- Carries the electrical units in a cart's control box and soaks up their heat: assume 100 W for a minute at hard starts.
- Goes in through a 383 x 413 opening onto the box's floor. A drain at x = -199 stays open.
- Datum: the box's middle; x, y.
- Unit screws, M5 x 12 through 5 mm feet: (-38, -140), (148, -140); (-110, -30), (-30, -30); (10, -30), (110, -30); (-18, 45), (108, 45); (-138, 150), (-2, 150); (0, 115), (116, 115); (40, 165), (100, 165); (-148, -130), (-72, -130); (143, -66), (143, 190).
- Four M5 x 8 screws come up through the 2.28 floor at (±175, ±185).
- An aerial's 13 A/F nut at (-45, 90) needs a socket.
- 40 a year.

Nuts behind the plate could not be reached once it lies on the floor, so every screw needs a thread in the plate itself. The unit screws reach 7 into it and the floor screws almost 6. I take 9.53 plate, which holds both without a screw touching the floor.

That thickness also stores heat. The plate weighs about 11 kg and takes up some 5.2 kJ per kelvin, so 100 W for a minute warms it by little more than 1 K. Aluminium would spread heat better, but S235 is cheaper and threads well. Zinc plating keeps the contact faces clean without insulating paint.

At 376 x 404 it passes the opening and ends 11 short of the drain's centre. The laser cuts the outline, its 6 mm corners and a 30 hole, which gives the aerial's nut room for a socket. The 22 small holes are drilled 4.2 and tapped M5: the program draws them at the thread's full 5, and a 4.2 hole is under half the plate's thickness, too narrow for the laser to leave a clean bore for the tap.

CAD program (build123d, mm):

```python
"""Base plate."""

from build123d import *

BASE_L = 376
BASE_W = 404
BASE_T = 9.53
BASE_SCREWS = [(a * 175, b * 185) for a in (-1, 1) for b in (-1, 1)]
AERIAL = (-45, 90)
AERIAL_ROOM = 30
UNITS = dict(controller=((55, -140), (170, 114, 70)), contactor=((-70, -30), (64, 50, 85)), fuse=((60, -30), (84, 32, 30)),
             converter=((45, 45), (110, 70, 35)), receiver=((-70, 150), (120, 70, 55)), stop_relay=((58, 115), (100, 23, 100)),
             brake_relay=((70, 165), (44, 28, 65)), branch_fuses=((-110, -130), (60, 50, 35)), strip=((143, 62), (240, 28, 20)))  # place and body on the base plate
UNIT_EAR = 8


def unit_screws(name):
    """Where the screws of an electrical unit stand on the base plate."""
    (x, y), (length, *_) = UNITS[name]
    reach = length / 2 + UNIT_EAR
    return [(x, y + s * reach) if name == "strip" else (x + s * reach, y) for s in (-1, 1)]


BASE_TAPS = [*[at for name in UNITS for at in unit_screws(name)], *BASE_SCREWS]


def cut_plate(corners, thickness, holes=(), notches=(), rounds=()):
    """A flat piece about its middle plane. holes: x, y, d; notches: x, y, width, height; rounds: x, y, r of corners."""
    with BuildPart() as part:
        with BuildSketch() as outline:
            Polygon(*corners, align=None)
            for x, y, r in rounds:
                fillet(outline.vertices().sort_by_distance((x, y, 0))[0], r)
            for x, y, w, h in notches:
                with Locations((x, y)):
                    Rectangle(w, h, mode=Mode.SUBTRACT)
            for x, y, d in holes:
                with Locations((x, y)):
                    Circle(d / 2, mode=Mode.SUBTRACT)
        extrude(amount=thickness / 2, both=True)
    return part.part


def oblong(x0, x1, y0, y1):
    return [(x0, y0), (x1, y0), (x1, y1), (x0, y1)]


def centred(width, height):
    return oblong(-width / 2, width / 2, -height / 2, height / 2)


corners = centred(BASE_L, BASE_W)

result = cut_plate(corners, BASE_T, [(*AERIAL, AERIAL_ROOM), *[(x, y, 5) for x, y in BASE_TAPS]], rounds=[(x, y, 6) for x, y in corners])
```
